The battery bay of a firefighting robot opens through a hatch 380 mm wide and 350 mm long, with 10 mm corners, in a flat 20 mm steel deck, and needs a removable closure that keeps water out to IP67. From the hatch's centre there is room for 224 mm to each side, 212 mm ahead and 207 mm behind; the deck can take blind M8 threads 11 mm deep, the battery's top lies 20 mm below the deck's face under a 30 mm foam strip that must be squeezed, and a cable box with two M4 screws, 164 mm apart across the robot, sits on top 105 mm behind the centre. Crews open it often and 100 are made a year.

A flat plate does this job, and 100 a year suit laser cutting followed by milling. I use 12 mm S235, 436 x 406 mm, which overlaps the hatch by 28 mm all round and stays inside the room given.

A milled groove, 4 mm wide and 2.3 mm deep, runs round the underside 5 mm outside the hatch's edge. It squeezes a 3 mm cord by 0.7 mm, or 23 percent. Twelve M8 screws stand 16 mm from the hatch's edge, outside the seal, so their 9 mm holes can't leak into the bay. They are 127 to 140 mm apart.

The cable box's M4 holes are blind: drilled 9.1 mm deep, they leave 2.9 mm of plate. The lid also presses the foam onto the battery. Its price is weight, about 16.5 kg, so it is a two-handed lift. A plain plate would give those hands no hold: its top is smooth, its underside lies on the deck, and only 4 to 9 mm is free round its edges. So two M8 threads run right through it, outside the seal, 16 mm from the hatch's edge at the middle of the left and right sides. Eye bolts with 13 mm of thread bear on the deck and push the 12 mm plate up by 1 mm, more than the seal's 0.7 mm of squeeze, and take a strap for each hand. They come out again before the lid is screwed down.

The model, in OpenSCAD:

```openscad
// Front lid. Its underside, on the deck's face, is at z = 0. Ahead is -y, and the hatch's centre lies at x = 0, y = -340.

$fn = 96;
eps = 0.5;

M4_DRILL = 3.3;
M4_PITCH = 0.7;
M8_CLEAR = 9;

LID_T = 12;
HATCH_X = 190;
HATCH_R = 10;
FLAME_PATH = 28;
FRONT_HATCH = [-515, -165];
SEAL_GROOVE = 4;
SEAL_DEPTH = 2.3;
SEAL_OFFSET = 5;
LID_SCREW_OFFSET = 16;
LID_SCREW_X = 66;

EAR = 7;
NOSE_HUB_LENGTH = 150;
NOSE_HUB_Y = -235;
NOSE_HUB_THREAD = 7;

function middle(hatch) = (hatch[0] + hatch[1]) / 2;

// Each point and its mirror image across the centre plane.
function both(points) = [for (p = points, side = [1, -1]) [side * p[0], p[1]]];

function lid_screws(hatch) =
    let (x = HATCH_X + LID_SCREW_OFFSET,
         front = hatch[0] - LID_SCREW_OFFSET,
         rear = hatch[1] + LID_SCREW_OFFSET)
    both(concat(
        [for (k = [0:3]) [x, front + (rear - front) * k / 3]],
        [[LID_SCREW_X, front], [LID_SCREW_X, rear]]
    ));

FRONT_LID_HOLES = both([[NOSE_HUB_LENGTH / 2 + EAR, NOSE_HUB_Y]]);
LIFTING_HOLES = both([[HATCH_X + LID_SCREW_OFFSET, middle(FRONT_HATCH)]]);  // for eye bolts that push the lid off its seal and lift it

module through_holes(points, d) {
    for (p = points)
        translate([p[0], p[1], -eps])
            cylinder(d = d, h = LID_T + 2 * eps);
}

// Blind holes from the lid's top; threads are plain, at their major diameter.
module tapped_holes(points, m, drill, pitch, thread) {
    depth = thread + 3 * pitch;
    for (p = points) {
        translate([p[0], p[1], LID_T - depth])
            cylinder(d = drill, h = depth + eps);
        translate([p[0], p[1], LID_T - thread])
            cylinder(d = m, h = thread + eps);
    }
}

module hatch_sketch(hatch, margin, radius) {
    translate([0, middle(hatch)])
        offset(r = radius)
            square([2 * (HATCH_X + margin - radius),
                    hatch[1] - hatch[0] + 2 * (margin - radius)], center = true);
}

module seal_groove(hatch) {
    outer = SEAL_OFFSET + SEAL_GROOVE / 2;
    inner = SEAL_OFFSET - SEAL_GROOVE / 2;
    translate([0, 0, -eps])
        linear_extrude(SEAL_DEPTH + eps)
            difference() {
                hatch_sketch(hatch, outer, HATCH_R + outer);
                hatch_sketch(hatch, inner, HATCH_R + inner);
            }
}

module lid(hatch) {
    difference() {
        linear_extrude(LID_T)
            hatch_sketch(hatch, FLAME_PATH, 12);
        seal_groove(hatch);
        through_holes(lid_screws(hatch), M8_CLEAR);
    }
}

difference() {
    lid(FRONT_HATCH);
    tapped_holes(FRONT_LID_HOLES, 4, M4_DRILL, M4_PITCH, NOSE_HUB_THREAD);
    through_holes(LIFTING_HOLES, 8);
}
```
